Each side of a grapple jaw hangs on its own short pin, in 30 mm holes. Counting inward from the outer face of the jaw's side plate, the pin passes 8 mm of that plate, 1 mm of play, a 42 mm frame boss with a bronze bush, 1 mm of play and a 10 mm lever plate; outside, a 6 mm retaining plate is fixed to it and stops it from turning with the bush. The bush may press with about 72 kN, must be greased at its middle through an M8 × 1 nipple on the outer end, and swings 114 degrees in dirt; 600 pins a year.

The stack gives the length: 8 + 1 + 42 + 1 + 10 = 62 mm inside the retaining plate. Another 7 mm passes through that plate, standing 1 mm proud for a weld. The diameter is 29.88 mm, for 0.12 mm of play.

Held at both ends over a 53 mm span, with the load spread over 20 mm of bush, the pin bends with 72 kN × (53 / 4 - 20 / 8) mm = 774 N m, or about 300 MPa. That leaves little in S355, so it is 42CrMo4, turned, hardened where the bush runs, and ground.

Grease enters along the axis and leaves through a 4 mm cross hole 30 mm below the side plate's face, which is the middle of the boss. The nipple sits in a recess 20 mm wide and 4 mm deep, which shelters its base from bark. Both ends have 1 mm chamfers, so the pin finds its holes.

The model, in FreeCAD:

```python
"""Inner pivot pin."""

import math
import FreeCAD as App
import Part
from FreeCAD import Vector


def tan(angle):
    return math.tan(math.radians(angle))


M8_FINE = (8, 1, 7)
DRILL_POINT = 140
PIN_HOLE, PIN_PLAY = 30, 0.12
PIN_D = PIN_HOLE - PIN_PLAY
END_FLOAT = 1
RETAINER_T = 6
PIN_HEAD = RETAINER_T + 1
PIN_RECESS_D, PIN_RECESS = 20, 4
NIPPLE_THREAD, GREASE_WAY_D = 8, 4
SIDE_T = 8
LEVER_T = 10
LEVER_Y = 98  # outer faces of the near and far levers
BOSS_L = 42
INNER_Y = LEVER_Y + 2 * END_FLOAT + BOSS_L  # inside faces of the inner jaw's side plates

INNER_PIN = (INNER_Y + SIDE_T - LEVER_Y + LEVER_T, SIDE_T + END_FLOAT + BOSS_L / 2)


def pin(length, grease):
    """Its head is welded into a retainer and has a recess for the nipple."""
    r = PIN_D / 2
    chamfer = 1
    floor = PIN_HEAD - PIN_RECESS
    thread_r, drill_r = M8_FINE[0] / 2, M8_FINE[2] / 2
    drill_end = floor - (grease + PIN_HEAD)

    # half section, from the drill's point up the bore and down the outside
    profile = [
        (0, drill_end - drill_r / tan(DRILL_POINT / 2)),
        (drill_r, drill_end),
        (drill_r, floor - NIPPLE_THREAD),
        (thread_r, floor - NIPPLE_THREAD),
        (thread_r, floor),
        (PIN_RECESS_D / 2, floor),
        (PIN_RECESS_D / 2, PIN_HEAD),
        (r - chamfer, PIN_HEAD),
        (r, PIN_HEAD - chamfer),
        (r, -length + chamfer),
        (r - chamfer, -length),
        (0, -length),
    ]
    points = [Vector(x, 0, z) for x, z in profile]
    section = Part.Face(Part.makePolygon(points + points[:1]))
    piece = section.revolve(Vector(0, 0, 0), Vector(0, 0, 1), 360)

    # grease way from the bore out through the side
    grease_way = Part.makeCylinder(GREASE_WAY_D / 2, PIN_D, Vector(0, 0, -grease), Vector(1, 0, 0))
    return piece.cut(grease_way)


result = pin(*INNER_PIN)
Part.show(result)
```
